Keep the outer ring of a spindle bearing in its seat on a welding positioner, 600 a year, without touching anything that turns. The sealed bearing, 120 mm outside, lies flush with the front face of a steel wall 136 mm wide; its seal reaches out to 108.5 mm diameter, a spindle flange of 100 mm turns just in front of it, and the wall has four M5 threads on a 136 mm circle, at 45° to its sides. A turning faceplate runs 12 mm in front of the wall and must clear the cap and its 5 mm high screw heads, and the cap has to hold 540 N forward, as when someone pulls at the work.

Only the outer ring may be touched, and that fixes the opening: 110 mm lies outside the seal, overlaps the ring by 5 mm all round and clears the turning flange by 5 mm.

The depth is short. Of the 12 mm in front of the wall, the screw heads need 5; a 4 mm plate leaves 3 mm to the faceplate. The load is small, 540 / 4 = 135 N for each screw, so this thickness is enough.

The outside is a 128 mm square, because the screws sit at its corners and a round cap wide enough for them would overhang the wall. Corners of 16 mm radius run nearly concentric with the 5.5 mm screw holes.

With everything flat, the piece is finished by the laser from S235 sheet. It is then tumbled to take off the burr, which would otherwise hold it off the ring, and blackened.

The model, in OpenSCAD:

```openscad
// Bearing cap.

$fn = 96;

bearing_od = 110;
cap_w = 128;
cap_r = 16;
cap_t = 4;
cap_pcd = 136;
cap_m = 5;
// [thread size, clearance hole]
clear = [[3, 3.4], [4, 4.5], [5, 5.5], [6, 6.6], [10, 11]];
eps = 0.01;

function clearance(m) = lookup(m, clear);

module ring(circle_d, count, start = 0) {
    for (k = [0 : count - 1])
        rotate([0, 0, start + 360 * k / count])
            translate([circle_d / 2, 0, 0])
                children();
}

module rounded_square(w, r) {
    offset(r = r)
        square(w - 2 * r, center = true);
}

module cap() {
    difference() {
        linear_extrude(height = cap_t)
            rounded_square(cap_w, cap_r);

        translate([0, 0, -eps])
            cylinder(d = bearing_od, h = cap_t + 2 * eps, $fn = 256);

        ring(cap_pcd, 4, 45)
            translate([0, 0, -eps])
                cylinder(d = clearance(cap_m), h = cap_t + 2 * eps);
    }
}

cap();
```
